Ten times a year a drone's flight controller needs a cover that protects the board, leaves its plugs within reach and helps to clamp it. Taking the centre of the board's top face as datum, the board measures 42.6 × 58.6 mm with 3.3 mm corners, the tray below has a rim of 46 × 62 mm with 5 mm corners, 0.8 mm under that face, and 2.2 mm tapping screws come up through the board at (±16.5, ±24.5), standing 4.8 mm proud. Access is needed to six keyed three-pole plugs side by side at 2.54 mm pitch, centred at (0, 21) with their keys towards +y; to a GPS plug of 13.8 × 4.4 mm at (-5, -22), whose top is 8 mm up; to a USB plug at the middle of the +x edge, 10.5 mm wide and reaching 5 mm up; and to a buzzer at (-13, 9) and a lamp at (14, -13).

Nearly every feature here is an opening set by the board, which a sintered PA12 shell gives without tooling. The walls are 1.5 mm and the outline continues the tray's.

The lid is 8.4 mm high, so its top lies level with the seated GPS plug. Four bosses, 4.6 mm across, press on the board. Their 1.8 mm pilot holes are 6.5 mm deep for the 4.8 mm of screw that enters. The lid's rim stays 0.4 mm off the tray's, so the screws clamp the board and not the two rims.

The opening for the six plugs is 16 × 8.4 mm. Each plug has its own 1.2 mm keyway on one side only, so none can go in reversed. The GPS plug gets 15 × 5.6 mm. The USB opening starts at the rim, so the lid drops on past a fitted socket. Three slots let the buzzer be heard, and a 3 mm hole shows the lamp.

The model, in FreeCAD:

```python
"""Controller lid. z = 0 is its rim, 0.4 mm under the board's top face."""

import math

import FreeCAD as App
import Part
from FreeCAD import Vector

PLATE_T = 1.6
TAP_PILOT = 1.8
CASE, CASE_R, CASE_WALL, CASE_SPLIT, CASE_H, CASE_TAPER = (46, 62), 5, 1.5, 4.8, 13.6, 1.5
FC_BOARD_Z = 4
SEAM = 0.4  # between the rims of a case, so that its screws clamp the board
CASE_SCREWS = [(x, y) for x in (-16.5, 16.5) for y in (-24.5, 24.5)]
SCREW_BOSS_D = 4.6
PIN_PITCH = 2.54
HEADER_Y = 21
CHANNELS = 6
CHANNEL_XS = [(k - (CHANNELS - 1) / 2) * PIN_PITCH for k in range(CHANNELS)]
GPS_SOCKET, USB_W = (-5, -22), 11.5


def rounded_rectangle(length, width, radius, center):
    """Wire of a rectangle with round corners, parallel to XY."""
    arcs = []
    for i, (sx, sy) in enumerate([(1, 1), (-1, 1), (-1, -1), (1, -1)]):
        corner = center + Vector(sx * (length / 2 - radius), sy * (width / 2 - radius), 0)
        circle = Part.Circle(corner, Vector(0, 0, 1), radius)
        arcs.append(Part.ArcOfCircle(circle, i * math.pi / 2, (i + 1) * math.pi / 2))
    edges = []
    for arc, following in zip(arcs, arcs[1:] + arcs[:1]):
        edges.append(arc.toShape())
        edges.append(Part.LineSegment(arc.EndPoint, following.StartPoint).toShape())
    return Part.Wire(edges)


def slot(length, width, center):
    """Wire of a slot along x, with its overall length."""
    r = width / 2
    x = length / 2 - r
    return Part.Wire([
        Part.LineSegment(center + Vector(-x, -r, 0), center + Vector(x, -r, 0)).toShape(),
        Part.Arc(center + Vector(x, -r, 0), center + Vector(x + r, 0, 0), center + Vector(x, r, 0)).toShape(),
        Part.LineSegment(center + Vector(x, r, 0), center + Vector(-x, r, 0)).toShape(),
        Part.Arc(center + Vector(-x, r, 0), center + Vector(-x - r, 0, 0), center + Vector(-x, -r, 0)).toShape(),
    ])


def boss_roots(edges, z, d):
    """The circles in which bosses of about that diameter stand on a floor at z."""
    return [e for e in edges if isinstance(e.Curve, Part.Circle) and e.isClosed()
            and abs(e.Curve.Center.z - z) < 0.01 and abs(2 * e.Curve.Radius - d) < 0.3]


def case_body(height, wall=0.0):
    """Half of the case from its rim at z = 0 up, or with wall the room in it."""
    length, width, radius = CASE[0] - 2 * wall, CASE[1] - 2 * wall, CASE_R - wall
    top = height - wall
    inset = top * math.tan(math.radians(CASE_TAPER))
    body = Part.makeLoft([
        rounded_rectangle(length, width, radius, Vector(0, 0, 0)),
        rounded_rectangle(length - 2 * inset, width - 2 * inset, radius - inset, Vector(0, 0, top)),
    ], True, True)
    return body.makeFillet(2.2 - wall, [e for e in body.Edges if e.CenterOfMass.z > top - 0.01])


LID_Z = CASE_SPLIT + SEAM
LID_H = CASE_H - LID_Z
FC_BOARD_TOP = FC_BOARD_Z + PLATE_T
BUZZER_AT, LAMP_AT = (-13, 9), (14, -13)

outside, room = case_body(LID_H), case_body(LID_H, CASE_WALL)
seat = FC_BOARD_TOP - LID_Z
lid = outside.cut(room)

bosses = [Part.makeCylinder(SCREW_BOSS_D / 2, LID_H - 1 - seat, Vector(x, y, seat)) for x, y in CASE_SCREWS]
lid = lid.fuse(bosses).removeSplitter()
lid = lid.makeFillet(0.5, boss_roots(lid.Edges, LID_H - CASE_WALL, SCREW_BOSS_D))
pilots = [Part.makeCylinder(TAP_PILOT / 2, LID_H - CASE_WALL - seat, Vector(x, y, seat)) for x, y in CASE_SCREWS]
lid = lid.cut(pilots)

floor = LID_H - CASE_WALL
profiles = [
    rounded_rectangle(CHANNELS * PIN_PITCH + 0.8, 3 * PIN_PITCH + 0.8, 0.4, Vector(0, HEADER_Y, floor)),
    rounded_rectangle(15, 5.6, 0.6, Vector(*GPS_SOCKET, floor)),
]
for dy in (-3.5, 0, 3.5):
    profiles.append(slot(8, 1.6, Vector(BUZZER_AT[0], BUZZER_AT[1] + dy, floor)))
openings = [Part.Face(w).extrude(Vector(0, 0, CASE_WALL)) for w in profiles]
for x in CHANNEL_XS:
    # keyways for the plugs
    openings.append(Part.makeBox(1.2, 2, CASE_WALL, Vector(x - 0.6, HEADER_Y + 1.5 * PIN_PITCH + 0.4 - 1, floor)))
openings.append(Part.makeCylinder(1.5, CASE_WALL, Vector(*LAMP_AT, floor)))
lid = lid.cut(openings)

usb_x = CASE[0] / 2 - 2 * CASE_WALL
usb_top = USB_W / 2 - 5.6 / math.tan(math.radians(87))
usb = Part.Face(Part.makePolygon([
    Vector(usb_x, -USB_W / 2, 0),
    Vector(usb_x, USB_W / 2, 0),
    Vector(usb_x, usb_top, 5.6),
    Vector(usb_x, -usb_top, 5.6),
    Vector(usb_x, -USB_W / 2, 0),
])).extrude(Vector(3 * CASE_WALL, 0, 0))
lid = lid.cut(usb).removeSplitter()

result = lid
Part.show(result)
```
